- Sits above the live coils of an indoor transformer and stops hands and dropped tools that come in at the air outlets.
- No slot, and no gap round the edge, may pass a 12.5 mm ball. At least 0.13 m² must stay open to rising warm air.
- Datum: centre of the four M10 bolts that carry it. They pass through two upright plates whose inner faces are 648 mm apart, at 128 mm either side of centre.
- Each plate has a 38 mm lifting eye centred 44 mm above the bolt line, which must stay clear.
- Front and rear panels: inner faces 239 mm from centre. From 45 mm below the bolts their upper edges slope inward and up at 45°.
- Rod ends, 290 mm to the sides and 92 mm to front and rear, reach up to 51 mm below the bolts.
- Warm, dry air; 3,000 a year.

The guard must be nearly half holes, yet span 648 mm between its plates. I make it from 1.5 mm DC01 steel, punched on a turret, folded and powder coated.

Slots of 60 × 10 mm stop the ball. A grid of 9 × 28 gives 252 × 579 mm² = 0.146 m² open, with 5 and 6 mm of metal between slots. The turret can punch four at a stroke.

The sheet lies 43 mm below the bolts, 8 mm above the rod ends. Its end flanges rise 60 mm to take the bolts and stop 8 mm below the lifting eyes. It is 462 mm deep, which leaves 8 mm to each panel, too little for the ball.

Lips 12 mm deep turn down along the front and rear to stiffen the long edges. They are folded first, then the end flanges go up.

CAD program (build123d, mm):

```python
"""Vent guard. Keeps hands and dropped things that come in at the vents from the live parts. It hangs on the lifting plates' bolts; the underside is z = 0"""

from build123d import *

WIDTH = 660
SIDE_T, PANEL_T, PLATE_T = 2, 1.5, 4  # each is bent to an inside radius of its thickness
LIFT_BOLT_Y = 128
LIFT_BOLT_Z = 889
GUARD_W, GUARD_D, GUARD_Z = WIDTH - 2 * (SIDE_T + PLATE_T), 462, 846
GUARD_FLANGE, GUARD_FLANGE_L, GUARD_LIP, GUARD_LIP_L = 60, 454, 12, 620
GUARD_SLOT, GUARD_PITCH, GUARD_SLOTS = (60, 10), (66, 15), (9, 28)
CLEAR = {6: 6.6, 10: 11}
BOTH = (-1, 1)


def bent(path, thickness, radius=None):
    """The edge view of a bent sheet or bar whose middle line runs through path."""
    with BuildSketch() as section:
        with BuildLine():
            FilletPolyline(*path, radius=(radius or thickness) + thickness / 2)
        trace(line_width=thickness)
    return section.sketch


t, x, y = PANEL_T, (GUARD_W - PANEL_T) / 2, (GUARD_D - PANEL_T) / 2
with BuildPart() as guard:
    with BuildSketch(Plane.XZ):
        add(bent([(-x, GUARD_FLANGE), (-x, t / 2), (x, t / 2), (x, GUARD_FLANGE)], t))
    extrude(amount=GUARD_FLANGE_L / 2, both=True)
    with BuildSketch(Plane.YZ):
        add(bent([(-y, -GUARD_LIP), (-y, t / 2), (y, t / 2), (y, -GUARD_LIP)], t))
    extrude(amount=GUARD_LIP_L / 2, both=True)
    with BuildSketch(Plane.YZ):
        with Locations([(s * LIFT_BOLT_Y, LIFT_BOLT_Z - GUARD_Z) for s in BOTH]):
            Circle(CLEAR[10] / 2)
    extrude(amount=GUARD_W / 2, both=True, mode=Mode.SUBTRACT)
    with BuildSketch():
        with GridLocations(*GUARD_PITCH, *GUARD_SLOTS):
            SlotOverall(*GUARD_SLOT)
    extrude(amount=t, mode=Mode.SUBTRACT)

result = guard.part
```
